- Upright plate that carries a dispenser's pumps, valves and needle slide. 60 a year.
- Datum: front face, x from the middle, y from 584 mm above the floor.
- Rack threads, M4: x ±133, y 26, 186, 341. The needle is set by shifting the panel 0.4 mm.
- Pumps at (±50, 321). Motor behind: pilot 22, M3 on 31 square, 4.5 deep. Housing in front, flat, 70 square: dowels 5 mm at ±29 in y, M4 screws at ±29 in x.
- Valve motors behind at x ±21 and ±63, y 251: boss 12, M3 at ±15.5 in x.
- Manifold posts, M4: (-98, 251), (104, 251).
- Needle rail in front: x -75, M3 every 25 from y 26.5 to 151.5. Drive blocks, M4 from behind: x -46 and -4, y 13 and 165. Force 200 N.
- Dose conduit, M12 x 1.5: (0, 339).
- Transport plug of the stock pot, parked in front, M16 x 1.5: (116, 120).
- Switches in front, one M3 each: needle's ends (-53, 39) and (-53, 139); valves at x -50, -8, 34 and 76, y 232. Liquid sensor, M3: (116, 273), (128, 293). Their cables, the needle motor's and that of a switch riding on the needle's arm come from behind.
- Three tubes cross the lower edge near x = 90.
- Room: 287 wide, up to y = 370.

Pumps, valves and needle have to keep their places to each other, so one plate holds them all and is built up on the bench. At 284 x 356 mm it passes between the side walls with 1.5 mm a side.

The pump housings lie flat over their motors' screws, so those heads are sunk 3.5 mm. In 8 mm plate 4.5 mm remains, and an M3 x 8 screw enters the motor by 3.5, within its 4.5. The 22.1 and 12.1 mm bores centre the motors and are chamfered at the back, where the motors enter. Dowel holes of 4.98 mm grip their pins.

M4 screws in 4.8 mm holes give the 0.4 mm of adjustment. A notch 20 mm wide and 48 high lets the tubes be laid in from below instead of threaded. Four 20 mm holes pass cables.

6061-T6 takes the many threads directly. The laser cuts the outline; seats and counterbores are milled.

The model, in build123d:

```python
"""Panel."""

from build123d import *

PLATE = 8  # aluminium plate of the mechanisms
LEAD_IN = 0.5
CLEAR = {3: 3.4, 4: 4.5, 5: 5.5, 6: 6.6}  # ISO 273, medium
DOWN = (Align.CENTER, Align.CENTER, Align.MAX)
FLIP = Rot(180, 0, 0)


def grid(across, along, at=(0, 0)):
    """The four corners of a hole pattern."""
    return [(at[0] + i * across / 2, at[1] + j * along / 2) for i in (-1, 1) for j in (-1, 1)]


HEAD_Z = 909
HUB_RECESS = (16, 5)
TRANSPORT_PLUG_AT = (116, 120)
DUCT_D = 28
DUCT_Z = HEAD_Z + DUCT_D / 2
TUBE_GUIDE_X = 90
BATTEN_X = 133
PANEL_W = 284
PANEL_H = 356
PANEL_Z = 584
PANEL_SCREW_Y, PANEL_HOLE = (26, 186, 341), 4.8  # ISO 273, coarse: room to set the needle over the vial
NEMA_HOLES = 31
NEMA_PILOT = 22
MOTOR_SCREWS = grid(NEMA_HOLES, NEMA_HOLES)
RAIL_PITCH = 25
SCREW_SIDE = 50
OVERRUN = 25
SWITCH_SIDE, SWITCH_BEYOND = 22, 8  # the needle's end switches: out from the rail, and beyond each end of the travel
END_SCREW_X = 21
LIFT_TRAVEL = 110
POT_TRAVEL = 150
NEEDLE_X = -POT_TRAVEL / 2
LIFT_HOME = 144
SENSOR_SCREW = 13
PUMP_Y = 321
PUMP_PITCH = 100
PUMP_SCREWS, PUMP_DOWELS, DOWEL_SEAT = [(-29, 0), (29, 0)], [(0, -29), (0, 29)], 4.98
VALVE_Y = 251
VALVE_PITCH = 42
VALVES = [(VALVE_PITCH * (k - 1.5), VALVE_Y) for k in range(4)]
VALVE_SCREWS = [(-15.5, 0), (15.5, 0)]
COUPLER_D = 22
POST_PLACES = (-98, 104)
PANEL_WAYS, WAY_D, TUBE_NOTCH = [(-53, 94), (10, 190), (111, 222), (-110, 130)], 20, (20, 48)  # cable holes, and the notch that the water and waste tubes are laid in
LIQUID_SENSOR_AT = (122, 283)
LIQUID_SCREWS = [(-6, -10), (6, 10)]
LIFT_SLIDE = Location((NEEDLE_X, LIFT_HOME, 0), (0, 0, -90))
BESIDE = Pos(0, SCREW_SIDE, 0)
PUMPS = [Location((-PUMP_PITCH / 2, PUMP_Y, 0), (0, 0, 0)), Location((PUMP_PITCH / 2, PUMP_Y, 0), (0, 0, 180))]
LIFT_SENSORS = [Location((-SWITCH_BEYOND, SWITCH_SIDE, 0), (0, 0, 180)), Location((LIFT_TRAVEL + SWITCH_BEYOND, SWITCH_SIDE, 0))]
INDEX_SENSORS = [Location((x, y - COUPLER_D / 2 - 8, 0), (0, 0, 180)) for x, y in VALVES]


def holes(places, d, depth=None, on=Location()):
    with Locations(on), Locations(*places):
        Hole(d / 2, depth)


def lead_in(places, d, on=Location()):
    """A 45 degree chamfer on the mouth of each bore."""
    with Locations(on), Locations(*places):
        Cone(d / 2, d / 2 + LEAD_IN, LEAD_IN, align=DOWN, mode=Mode.SUBTRACT)


def window(on, w, h, r, depth):
    with BuildSketch(Plane(on)) as opening:
        RectangleRounded(w, h, r)
    extrude(opening.sketch, amount=-depth, mode=Mode.SUBTRACT)


def slab(w, h, t, r, at=(0, 0)):
    """A plate under z = 0."""
    with BuildSketch() as outline:
        with Locations(at):
            RectangleRounded(w, h, r)
    extrude(outline.sketch, amount=-t)


def rail_holes(length):
    count = length // RAIL_PITCH
    return [(RAIL_PITCH * (k - (count - 1) / 2), 0) for k in range(count)]


def end_screws(travel):
    """Where the motor bracket and the steady are screwed to their plate."""
    return grid(travel + 2 * OVERRUN - PLATE, 2 * END_SCREW_X, (travel / 2, 0))


def sensor_holes(places):
    holes([at * Pos(-SENSOR_SCREW, 0, 0) for at in places], 3)


def slide_holes(slide, travel, sensors, wheelbase=0):
    holes(rail_holes(travel + 2 * OVERRUN + wheelbase), 3, on=slide * Pos((travel - wheelbase) / 2, 0, 0))
    holes(end_screws(travel), CLEAR[4], on=slide * BESIDE)
    sensor_holes([slide * at for at in sensors])


PANEL_SCREWS = [(s * BATTEN_X, y) for s in (-1, 1) for y in PANEL_SCREW_Y]
POSTS = [(x, VALVE_Y) for x in POST_PLACES]

with BuildPart() as panel:
    slab(PANEL_W, PANEL_H, PLATE, 4, (0, PANEL_H / 2))
    holes(PANEL_SCREWS, PANEL_HOLE)
    holes(PANEL_WAYS, WAY_D)
    holes([(0, DUCT_Z - PANEL_Z)], 12)  # M12 x 1.5, for the conduit's gland
    holes([TRANSPORT_PLUG_AT], HUB_RECESS[0])  # M16 x 1.5, for the parked transport plug
    window(Pos(TUBE_GUIDE_X, 0, 0), TUBE_NOTCH[0], 2 * TUBE_NOTCH[1], 6, PLATE)
    slide_holes(LIFT_SLIDE, LIFT_TRAVEL, LIFT_SENSORS)
    for pump in PUMPS:
        holes([(0, 0)], NEMA_PILOT + 0.1, on=pump)
        with Locations(pump), Locations(*MOTOR_SCREWS):
            CounterBoreHole(CLEAR[3] / 2, 3.25, 3.5)
        holes(PUMP_SCREWS, 4, on=pump)
        holes(PUMP_DOWELS, DOWEL_SEAT, on=pump)
        lead_in([(0, 0)], NEMA_PILOT + 0.1, pump * Pos(0, 0, -PLATE) * FLIP)
    holes(VALVES, 12.1)
    lead_in([(x, -y) for x, y in VALVES], 12.1, Pos(0, 0, -PLATE) * FLIP)
    for valve in VALVES:
        holes(VALVE_SCREWS, CLEAR[3], on=Pos(*valve, 0))
    holes(POSTS, CLEAR[4])
    sensor_holes(INDEX_SENSORS)
    holes(LIQUID_SCREWS, 3, on=Pos(*LIQUID_SENSOR_AT, 0))

result = panel.part
```
